An inspection cabinet of up to 700 kg stands on a welded base frame, and this member runs from front to rear along each side of it, at the bottom and again under the deck; 160 are needed a year. Measured forward from the rear wall's inside face, the castor pads sit at 59 and 1,274 mm, the end cross members and uprights at 34 and 1,299 mm, the side arms at 203 and 1,004 mm and, under the deck, more cross members at 503 and 1,004 mm, all on centre and all 60 mm wide except the pads. The front skin begins at 1,348 mm, welding may leave the frame 3 mm off, and the worst-placed member carries half the cabinet between two castors.

The member must join many others squarely, so it is a square tube with flat faces: 60 x 60 x 3 in S235, sawn to 1,325.5 mm and welded.

Half of 700 kg is 3,430 N. Spread over the 1,215 mm between castors it gives 3,430 x 1,215 / 8 = 521 N m. With a section modulus of about 11,900 mm³ that is 44 MPa, far below the steel's 235. The section is chosen for its 60 mm seats and stiffness more than for strength.

The length leaves 4 mm to the rear wall and 18 mm to the front skin, so a frame that is 3 mm off still touches neither. The tube runs through from end to end, and the cross members butt against its sides. Its own ends stay open, so it needs no vent. There are no other holes: a plain saw cut makes the whole piece, and one length suits all four places.

The part in build123d (millimetres):

```python
"""Long rail, drawn along z with its front end at z = 0; its other end lies 4 mm short of the rear wall, from which the brief measures.

The y values below are places in the cabinet, counted rearward from its own origin.
"""

from functools import cache
from build123d import *

SHEET = 1.5
WELD_GAP = 4
CHEEK_Y = -455  # front face of the cabinet's front corner panels
MIDDLE = 150  # the rear wall's outside face lies as far behind this y as CHEEK_Y lies before it
REAR = 2 * MIDDLE - CHEEK_Y
TUBE, TUBE_WALL, TUBE_R = 60, 3, 5
FRAME_FRONT, FRAME_REAR = -576, REAR - SHEET - WELD_GAP
CUT = Mode.SUBTRACT


def outline(points, plane=Plane.XY):
    """A polygon; a third number rounds that corner."""
    with BuildSketch(plane) as sketch:
        Polygon(*[p[:2] for p in points], align=None)
        for x, y, r in (p for p in points if len(p) > 2):
            fillet(sketch.vertices().sort_by_distance((x, y, 0))[0], r)
    return sketch.sketch


def rounded(w, h, r, x=0, y=0):
    return [(x + i * w / 2, y + j * h / 2, r) for i, j in ((-1, -1), (1, -1), (1, 1), (-1, 1))]


def tube(length):
    extrude(outline(rounded(TUBE, TUBE, TUBE_R)), length)
    extrude(outline(rounded(TUBE - 2 * TUBE_WALL, TUBE - 2 * TUBE_WALL, TUBE_R - TUBE_WALL)), length, mode=CUT)


@cache
def make_long_rail():
    with BuildPart() as part:
        tube(FRAME_REAR - FRAME_FRONT)
    return part.part


result = make_long_rail()
```
